A floor cleaning robot sucks dirty water into this tank. Cleaners lift it out daily and pour it empty. Datum: x left from the mid-plane, y rearward from amidships, z up from the pads it stands on.

- At least 13 L at z 211, where a level switch that senses through the front wall at x −55, y −205 acts.
- Up to 15 kPa of vacuum.
- Pipes of 32 mm through the floor: air (70, −18), ending at z 241; inlet (70, −102); a stay to the roof (−75, −100). Both mouths stay above the water.
- A float unit on the air pipe comes out upward through a 70 mm opening at (70, −36).
- An 80 mm plug closes the pouring opening; a handle carries the full tank, screwed to two blind weld-in bosses that need 20 mm holes, 120 apart.
- It lifts through an opening ±216 wide from y 17 to −71, narrowing via (±183, −140) to ±112 at the front.
- Height: 262 around the pipes, 235 elsewhere.
- 1,200 a year.

A closed, hollow shape of 15 L at 1,200 a year suits rotational moulding in HDPE, which also lets the pipes be welded in. The wall is 5 mm. The sides have draft both ways from a parting at half height, and the floor and main roof edges are rounded at 14 mm.

The vacuum sets the form. On about 80,600 mm² of roof, 15 kPa gives 1.2 kN, so inlet pipe and stay prop the roof off the floor. Flutes 13.6 mm deep in the front and rear walls stiffen them.

The main roof lies at 229, below the air pipe's mouth at 241. A turret of 92 × 142 therefore rises to 260 around both pipes and keeps their mouths above the water. The pouring opening is on the other side, at (−145, −66), so that water runs away from the pipes as the tank is tipped. All openings are cut after moulding: three in the floor, the rest in roof and turret.

CAD program (FreeCAD, mm):

```python
"""Waste tank. It is lifted out by its handle and poured at the corner far from the pipes. Inlet pipe and stay prop the roof off the floor against the vacuum.
Drawn in its place in the robot, with z up from the ground: the pads' top, the brief's z 0, is at z 261 here."""

import math
import FreeCAD as App
import Part
from FreeCAD import Vector

Z = Vector(0, 0, 1)
SIDES = (1, -1)
DRAFT = 1
HEAVY = 4
TANK_DECK_Z = 252
TANK_DECK_TOP = TANK_DECK_Z + HEAVY
PAD = (56, 28, 5)
TANK_Z = (TANK_DECK_TOP + PAD[2], 486)
WASTE_TOP = 490
TANK_R = 14
WASTE_PLAN = [(0, -189, 10), (22, -205, 16), (118, -205, 40), (180, -138, 60), (213, -70, 60), (213, 13, 20), (166, 13, 16), (144, -3, 10), (122, 13, 16), (22, 13, 16), (0, -3, 10)]  # fluted against the vacuum
FILL_D = 80
FILLERS = [(0, 74), (-145, -66)]
TURRET, TURRET_Z, FLOAT_PORT, FLOAT_PORT_D = (70, -62, 92, 142, 30), 521, (70, -36), 70
STAY_AT, HANDLE_AT, HANDLE_PITCH = (-75, -100), (0, -90), 120
FAN_AT = (70, -18)
SUCTION_AT = (70, -102)
PIPE_D = 32
WASTE_WALL = 5


def outline(corners, z):
    """A closed wire at height z from (x, y, corner radius)."""
    arcs = []
    for a, b, c in zip(corners[-1:] + corners, corners, corners[1:] + corners):
        p = Vector(b[0], b[1], z)
        into = (p - Vector(a[0], a[1], z)).normalize()
        on = (Vector(c[0], c[1], z) - p).normalize()
        half_turn = into.getAngle(on) / 2
        reach = b[2] * math.tan(half_turn)
        middle = p + (on - into).normalize() * (b[2] / math.cos(half_turn) - b[2])
        arcs.append((p - into * reach, middle, p + on * reach))
    edges = []
    for arc, following in zip(arcs, arcs[1:] + arcs[:1]):
        edges.append(Part.Arc(*arc).toShape())
        edges.append(Part.LineSegment(arc[2], following[0]).toShape())
    return Part.Wire(edges)


def oblong(u, v, wide, high, radius):
    return [(u + a * wide / 2, v + b * high / 2, radius) for a, b in ((-1, -1), (1, -1), (1, 1), (-1, 1))]


def grown(corners, by):
    """An anticlockwise outline with every side moved outward."""
    out = []
    for a, b, c in zip(corners[-1:] + corners, corners, corners[1:] + corners):
        into = Vector(b[0] - a[0], b[1] - a[1], 0).normalize()
        on = Vector(c[0] - b[0], c[1] - b[1], 0).normalize()
        p = Vector(b[0], b[1], 0) + (into + on).cross(Z) * (by / (1 + into.dot(on)))
        out.append((p.x, p.y, max(b[2] + math.copysign(1, into.cross(on).z) * by, 0.5)))
    return out


def flare(*levels):
    """A ruled loft through (height, corners)."""
    return Part.makeLoft([outline(corners, h) for h, corners in levels], True, True)


def drafted(corners, start, end, draft=DRAFT):
    """A prism that narrows from start to end."""
    return flare((start, corners), (end, grown(corners, -abs(end - start) * math.tan(math.radians(draft)))))


def both(half):
    """A half outline at +x, continued by its mirror image."""
    return half + [(-p[0], *p[1:]) for p in half[::-1] if p[0]]


def tank_form(plan, top, inset):
    """Rounded all over, and drafted both ways from the mould's parting at half height."""
    low, high = TANK_Z[0] + inset, top - inset
    ends, middle = grown(both(plan), -inset - 1.2), grown(both(plan), -inset)
    form = flare((low, ends), (sum(TANK_Z) / 2, middle), (high, ends))
    return form.makeFillet(TANK_R - inset, [e for e in form.Edges if min(abs(e.CenterOfMass.z - z) for z in (low, high)) < 0.01])


def waste_form(inset=0):
    """With a turret, in which the mouths of both pipes stand above the water."""
    turret = drafted(grown(oblong(*TURRET), -inset), WASTE_TOP - 2 * TANK_R, TURRET_Z - inset)
    tank = tank_form(WASTE_PLAN, WASTE_TOP, inset)
    turret = turret.makeFillet(8 - inset, [e for e in turret.Edges if abs(e.CenterOfMass.z - (TURRET_Z - inset)) < 0.01])
    form = tank.fuse(turret).Solids[0]
    # the seam between tank and turret: the edges that touch both
    seam = []
    for e in form.Edges:
        point = Part.Vertex(e.valueAt((e.FirstParameter + e.LastParameter) / 2))
        if all(point.distToShape(s)[0] < 0.01 for s in (turret, tank)):
            seam.append(e)
    return form.makeFillet(3 + inset, seam)


HANDLE_FEET, BOSS_D = [(HANDLE_AT[0], HANDLE_AT[1] + s * HANDLE_PITCH / 2) for s in SIDES], 20
WASTE_ROOF = [(WASTE_TOP, FILLERS[1:], FILL_D), (WASTE_TOP, [STAY_AT], PIPE_D), (WASTE_TOP, HANDLE_FEET, BOSS_D), (TURRET_Z, [SUCTION_AT], PIPE_D), (TURRET_Z, [FLOAT_PORT], FLOAT_PORT_D)]
WASTE_FLOOR = [(TANK_Z[0], [FAN_AT, SUCTION_AT, STAY_AT], PIPE_D)]

tank = waste_form().cut(waste_form(WASTE_WALL))
for z, places, d in WASTE_ROOF + WASTE_FLOOR:
    for x, y in places:
        tank = tank.cut(Part.makeCylinder(d / 2, 16, Vector(x, y, z - 8)))

result = tank
Part.show(result)
```
